A toy quadcopter's rear arm is a channel, open downward, 10.4 mm wide, that ends in a round gear pod 65 mm from the hinge; this piece closes it from below and lets the craft stand. Measure x from the hinge axis and z up from the arm's rim. The body's 5.0 mm hinge peg rises to z 1.0. A motor can of 8 mm diameter lies from x 38.7 to 54.7 with its axis at z 4.4. At x 65 a rotor shaft's 1.96 mm journal runs from z 0.4 to 2.9 in a bush 2 × 5 × 2, below a gear hub that starts at z 2.45, and the pod is 9.6 mm in outer and 8.6 mm in inner radius. Bosses for 1.4 mm screws are at (26, 0), where the boss ends at z 1.3, and at (55.7, ±5.9) and (75.6, 0). The floor is at z -7.4. One foot may take the whole craft, 1.1 N, and the gear pushes the shaft sideways with 0.6 N. The motor needs air. Yearly number: 600,000.

The cover has to keep the lower bush in line with a bearing in the arm above, so locating matters more than strength. It is moulded in ABS as a 0.9 mm plate. A ring on it enters the pod, and six small ribs on the ring crush against the pod's wall and centre it.

The bush presses into a pocket with six crush ribs of its own, against a shoulder. At the hinge a collar 1.9 mm deep, with a 5.2 mm bore, turns on the 5.0 mm peg. Two saddles, cut to the can's 8 mm diameter, close under the motor, and six 1.8 mm holes let air in.

The foot is a hollow cone under the pod, 6.5 mm tall and 6 mm wide at the floor. It stands straight below the shaft, so a landing doesn't twist the plate. The screw at x 26 is sunk 1.3 mm, so its head doesn't stand out below the plate.

CAD program (CadQuery, mm):

```python
"""Rear cover. x runs from the hinge axis; z = 0 is the plate's underside, 0.9 below the arm's rim, so z here is the brief's z plus 0.9."""

from math import radians, tan
import cadquery as cq

WALL = 1.0
THIN = 0.9  # arm covers and belly
RIB_DRAFT = 0.6
CRUSH = 0.045  # the ribs of the bush's pocket stand so far into the bush
SMALL_CLEAR = 1.7
REAR_HINGE = (27.0, 41.8, 6.5)
REAR_LENGTH = 65
ARM_W = 10.4
PEG_D = 5.0  # lower pivot
PIVOT_PLAY = 0.2
POD = [(9.6, THIN), (9.35, 9.0), (8.3, 12.8), (4.7, 14.2), (4.4, 14.8)]  # (radius, z), from the rim up
POD_ROOM = [(8.6, THIN), (8.35, 8.85), (7.45, 12.05), (3.4, 13.6)]
LUG_BACK = 9.3
LUG_SIDE = 5.9
LUG_D = 3.6
REAR_LUG_AT = 10.6
ARM_SCREW_AT = 26
CRADLES = (16.5, 24.5)  # from the rotor axis
MOTOR_D = 8
MOTOR_L = 16
MOTOR_Z = 5.3
MOTOR_FACE = 10.3  # from the rotor axis
BUSH_D = 5
LOWER_BUSH = (2, 2)
BUSH_FLOOR = 1.2


def post(at, d, root, tip, draft=RIB_DRAFT):
    """A round post or core pin of diameter d at its tip, which widens toward its root."""
    height = abs(tip - root)
    return cq.Solid.makeCone(
        d / 2 + height * tan(radians(draft)), d / 2, height, cq.Vector(at[0], at[1], root), cq.Vector(0, 0, tip - root)
    )


def bush_seat(at, shoulder, mouth):
    """The core of a bush's seat, with a lead-in and six crush ribs"""
    floor = cq.Workplane("XY", origin=(at[0], at[1], shoulder))
    ribs = floor.polarArray(BUSH_D / 2 - CRUSH + 0.4, 30, 360, 6).circle(0.4).extrude(mouth - 0.4 - shoulder)
    core = floor.circle((BUSH_D + 0.04) / 2).extrude(mouth - shoulder)
    return core.cut(ribs).union(post(at, BUSH_D + 0.04, mouth, mouth - 0.3, 40))


def arm_screws(length):
    return [(length - LUG_BACK, LUG_SIDE), (length - LUG_BACK, -LUG_SIDE), (length + REAR_LUG_AT, 0)]


def arm_cover(length):
    axis, screws = (length, 0), arm_screws(length)
    base = cq.Workplane("XY")
    inside = cq.Workplane("XY", origin=(0, 0, THIN))

    cover = (
        base.moveTo(length / 2, 0).slot2D(length + ARM_W, ARM_W).extrude(THIN)
        .union(base.moveTo(*axis).circle(POD[0][0]).extrude(THIN))
        .union(base.pushPoints(screws).circle(LUG_D / 2 + 0.18).extrude(THIN))
    )

    # pilots in the pod and in the root, which is the lower pivot's collar
    pilot = POD_ROOM[0][0] - 0.15
    cover = (
        cover.union(inside.moveTo(*axis).circle(pilot).circle(pilot - THIN).extrude(1.0))
        .union(inside.circle(ARM_W / 2 - WALL - 0.12).extrude(1.0))
    )

    # six crush ribs on the pod's pilot centre the lower bush under the upper one
    crush_ribs = (
        cq.Workplane("XY", origin=(length, 0, 0))
        .polarArray(POD_ROOM[0][0] + 0.01 - 0.4, 30, 360, 6)
        .eachpoint(lambda loc: post((0, 0), 0.8, THIN, THIN + 0.7, 2).moved(loc), useLocalCoordinates=True)
    )
    for crush_rib in crush_ribs.vals():
        cover = cover.union(cq.Workplane(obj=crush_rib))
    cover = (
        cover.cut(base.circle((PEG_D + PIVOT_PLAY) / 2).extrude(3))
        .cut(cq.Workplane(obj=post((0, 0), PEG_D + PIVOT_PLAY, 0, 0.3, 45)))
    )

    # saddles under the motor, and the seat of the lower bush
    saddles = inside.pushPoints([(length - back, 0) for back in CRADLES]).rect(0.9, 5.6).extrude(2.3 - THIN)
    motor = cq.Workplane("YZ", origin=(length - MOTOR_FACE, 0, MOTOR_Z)).circle(MOTOR_D / 2).extrude(-MOTOR_L)
    mouth = BUSH_FLOOR + LOWER_BUSH[1]
    cover = (
        cover.union(saddles)
        .cut(motor)
        .union(cq.Workplane(obj=post(axis, BUSH_D + 2.2, THIN, mouth)))
        .cut(bush_seat(axis, BUSH_FLOOR, mouth))
        .cut(inside.moveTo(*axis).circle(1.5).extrude(4 - THIN))
        .union(cq.Workplane(obj=post(axis, 6, 0, -REAR_HINGE[2], 5)))
        .cut(cq.Workplane(obj=post(axis, 4, -REAR_HINGE[2], 0)))
    )

    # screw holes, one of them sunk, and the motor's air holes
    air_holes = [(length - back, y) for back in (13.3, 19, 22) for y in (-2, 2)]
    return (
        cover.union(cq.Workplane(obj=post((ARM_SCREW_AT, 0), 5, THIN, 2.2)))
        .cut(base.moveTo(ARM_SCREW_AT, 0).circle(3.2 / 2).extrude(1.3))
        .cut(base.pushPoints([*screws, (ARM_SCREW_AT, 0)]).circle(SMALL_CLEAR / 2).extrude(2.2))
        .cut(base.pushPoints(air_holes).circle(1.8 / 2).extrude(THIN))
    )


result = arm_cover(REAR_LENGTH)
```
